A drone's aluminium deck needs a lining that stops a strapped 1.3 kg battery, with 3 kg of load, from sliding. Coordinates in mm, x across, y forward.

1. The deck's half width is at least 24 from y = 44 to -48, and at least 30 from -30 to -41 within that. It is 21.3 at -83 and 20.2 from -86 to -148, then widens evenly to 26 at -159. A cable notch starts at (0, -162) and spreads to x = ±7 at y = -166.
2. Flush screws with 6.8 mm heads at (±22.3, 49), (±24.3, -34), (0, -83.5) and (±17.6, -176.5) must come out with the lining in place.
3. Deck openings stay open. On both sides: (10.5,-156.5) (14,-154) (13.5,-125.5) (10,-122.8) (2,-129.5) (2,-147); (4.7,-122.5) (13,-116.5) (13,-84.7) (2,-95) (2,-102) (4.7,-104); (2.5,-77.5) (13,-69) (14.5,-54) (20.3,-40) (2.5,-30.3); (17,-10.5) (17,30) (1.3,10). In the middle: (±16.3,-22.5) (0,4); (±16.5,41.5) (0,15.5).
4. 1,000 a year.

Grip is the job, so the material is rubber sheet, glued down. It is 2 mm thick. A flat piece with many openings suits a steel-rule die, which cuts the outline and all the windows in one stroke; at 1,000 a year, cutting them one by one would only add time.

The outline stays inside the deck's edge and runs from y = 44 to about -164, so it ends behind the front screws and ahead of the tail screws. Its rear edge is drawn forward in the middle to clear the cable notch.

Three screws lie within its length. The two at the sides get notches in the edge, back to x = ±20. The one on the centre line gets a 7 mm hole, just larger than its head. The deck can then be unscrewed without peeling the pad.

The part in build123d (millimetres):

```python
"""Battery pad."""

import math
from build123d import *

PAD_T = 2
TAIL_CENTRE_POST = (0, -83.5)
CORNER_R, BRACE_R = 1.5, 2.4
DECK_WINDOWS = [[(-156.5, 10.5), (-154, 14), (-125.5, 13.5), (-122.8, 10), (-129.5, 2), (-147, 2)],
                [(-122.5, 4.7), (-116.5, 13), (-84.7, 13, 2), (-95, 2), (-102, 2), (-104, 4.7)],
                [(-77.5, 2.5), (-69, 13, 3), (-54, 14.5, 30), (-40, 20.3, 2), (-30.3, 2.5)],
                [(-10.5, 17, 2.4), (30, 17, 2.4), (10, 1.3, 2.4)]]  # (y, x)
BRACE_WINDOWS = [[(-22.5, 16.3), (-22.5, -16.3), (4, 0)], [(41.5, 16.5), (41.5, -16.5), (15.5, 0)]]  # (y, x)
PAD_OUTLINE = [(22.7, 44, 8), (23.5, -29.5, 0.8), (20, -31, 2), (20, -37, 2), (24.3, -39, 0.8), (23, -56, 30), (21, -83), (20, -85.5), (20, -148, 8), (21.7, -155.5), (11.5, -164.5, 4), (0, -158.8, 2)]
PAD_HOLE_D = 7


def whole(half):
    """An outline from its starboard half."""
    return [*half, *((-x, *rest) for x, *rest in reversed(half) if x)]


def contour(corners, radius=CORNER_R):
    """A face through corners (x, y) or (x, y, radius), each of them rounded."""
    points, arcs = [Vector(*c[:2]) for c in corners], []
    for k, (p, corner) in enumerate(zip(points, corners)):
        r = corner[2] if len(corner) > 2 else radius
        back, on = (points[k - 1] - p).normalized(), (points[(k + 1) % len(points)] - p).normalized()
        half = math.acos(back.dot(on)) / 2
        arcs.append((p + back * r / math.tan(half), p + (back + on).normalized() * (r / math.sin(half) - r), p + on * r / math.tan(half)))
    with BuildSketch(mode=Mode.PRIVATE) as sketch:
        with BuildLine():
            for before, arc in zip(arcs[-1:] + arcs, arcs):
                Line(before[2], arc[0])
                ThreePointArc(*arc)
        make_face()
    face = sketch.face()
    return face if face.normal_at().Z > 0 else -face


def windows(rows, sides=(1, -1), radius=CORNER_R):
    """Faces of windows given as (y, x), on both sides of the centre line."""
    return [contour([(side * x, y, *r) for y, x, *r in row], radius) for row in rows for side in sides]


with BuildPart() as pad:
    with BuildSketch():
        add(contour(whole(PAD_OUTLINE)))
        add(windows(DECK_WINDOWS) + windows(BRACE_WINDOWS, (1,), BRACE_R), mode=Mode.SUBTRACT)
        with Locations(TAIL_CENTRE_POST):
            Circle(PAD_HOLE_D / 2, mode=Mode.SUBTRACT)
    extrude(amount=PAD_T)

result = pad.part
```
